- Needed: 480 a year, eight under each robot floor track.
- Job: spreads one foot's load on the concrete and holds the foot down.
- Datum: track centre line (x) and the foot's middle (y).
- Foot above: reaches out to x = 445 and covers y = ±100. At its lowest setting, 22 mm remain between the floor and the nuts under it.
- Two M20 levelling screws press down at x = 408, y = ±45.
- Two M16 hold-down studs at x = 360, y = ±45.
- Two M30 floor anchors, set from above with the track in place.
- Loads: 7 kN down, 2.3 kN along the track.
- Outer limit: x = 600.

The 22 mm under the nuts sets the thickness. A 20 mm S235 plate leaves 2 mm and gives the M16 studs 20 mm of thread, so nothing has to project below.

The anchors must be drilled and tightened beside the foot. Their 33 mm holes therefore sit at x = 478 and y = ±123, outside the foot in both directions, where an M30 nut clears its corner by more than 10 mm.

Around these points the plate becomes 210 x 330 mm, from x = 320 to 530, with 25 mm corners. Both levelling screws press well inside it, and 7 kN over its area is only 0.1 MPa on the concrete. It is laser cut, tapped and painted.

CAD program (CadQuery, mm):

```python
"""Anchor plate. x = 0 is its inner edge, 320 from the track's centre line; y = 0 is the foot's middle, and z = 0 lies on the floor."""

import cadquery as cq


def about(origin, points):
    return [(x - origin[0], y - origin[1]) for x, y in points]


def grid(xs, ys):
    return [(x, y) for x in xs for y in ys]


def pair(half, middle=0):
    return (middle - half, middle + half)


anchor_in, anchor_out, anchor_len, anchor_t, anchor_r = 320, 530, 330, 20, 25
hold_at, hold_d = grid((360,), pair(45)), 16  # tapped M16, through
anchor_at, anchor_d = grid((478,), pair(123)), 33

plate = (
    cq.Workplane("XY")
    .box(anchor_out - anchor_in, anchor_len, anchor_t, centered=(False, True, False))
    .edges("|Z")
    .fillet(anchor_r)
    .faces(">Z")
    .workplane(origin=(0, 0, anchor_t))
    .pushPoints(about((anchor_in, 0), anchor_at))
    .hole(anchor_d)
    .faces(">Z")
    .workplane(origin=(0, 0, anchor_t))
    .pushPoints(about((anchor_in, 0), hold_at))
    .hole(hold_d)
)

result = plate
```
